- Keeps an M8 bolt from crushing the hollow aluminium post that it passes through.
- The post is 60 mm square with 3 mm walls. Datum: its near face.
- The near wall has a 9 mm hole, and the spacer bears on that wall's inside.
- The spacer goes in from the far side and must end level with the far face, where a steel plate presses on it. The far hole is drilled to suit, up to 16 mm.
- Bolt pull: 12.5 kN, released and tightened a few times a season.
- Holes that aren't in use stand open to rain. Each spacer is glued into the post, so that it stays in when its bolt is out.
- 1,040 needed a year.

All the bolt's pull has to pass through this tube, so its cross-section comes first. With 14 mm outside and 9 mm inside it has 90 mm² and carries 12.5 kN at about 138 MPa. Mild steel yields at 235. With 12 mm outside, the area would fall to 49 mm² and the stress would rise to about 250 MPa, which is too much.

The length is 60 - 3 = 57 mm, from the inside of the near wall to the far face. It matters most: a short tube would let the far wall bend in, and a long one would hold the steel plate off the post.

At about a thousand a year, precision tube sawn against a stop gives equal lengths with no turning. The pieces are tumbled to remove burrs that would spoil the seat, and zinc plated against the rain.

The part in FreeCAD (millimetres):

```python
"""Post spacer."""

import FreeCAD as App
import Part
from FreeCAD import Vector

THICK = 3
CLEAR = {3: 3.4, 4: 4.5, 5: 5.5, 6: 6.6, 8: 9, 10: 11}  # ISO 273 clearance holes
POST = 60
SPACER = 14


def spacer(wall):
    """Stands on the inside of the post's near wall and ends flush with its far face, so that the bolt's pull goes through steel.
    It lies along x with its middle at the origin, so the post's near face is at x = -31.5."""
    length = POST - wall
    x_dir = Vector(1, 0, 0)
    tube = Part.makeCylinder(SPACER / 2, length, Vector(-length / 2, 0, 0), x_dir)
    bore = Part.makeCylinder(CLEAR[8] / 2, 2 * POST, Vector(-POST, 0, 0), x_dir)
    return tube.cut(bore)


result = spacer(THICK)
Part.show(result)
```
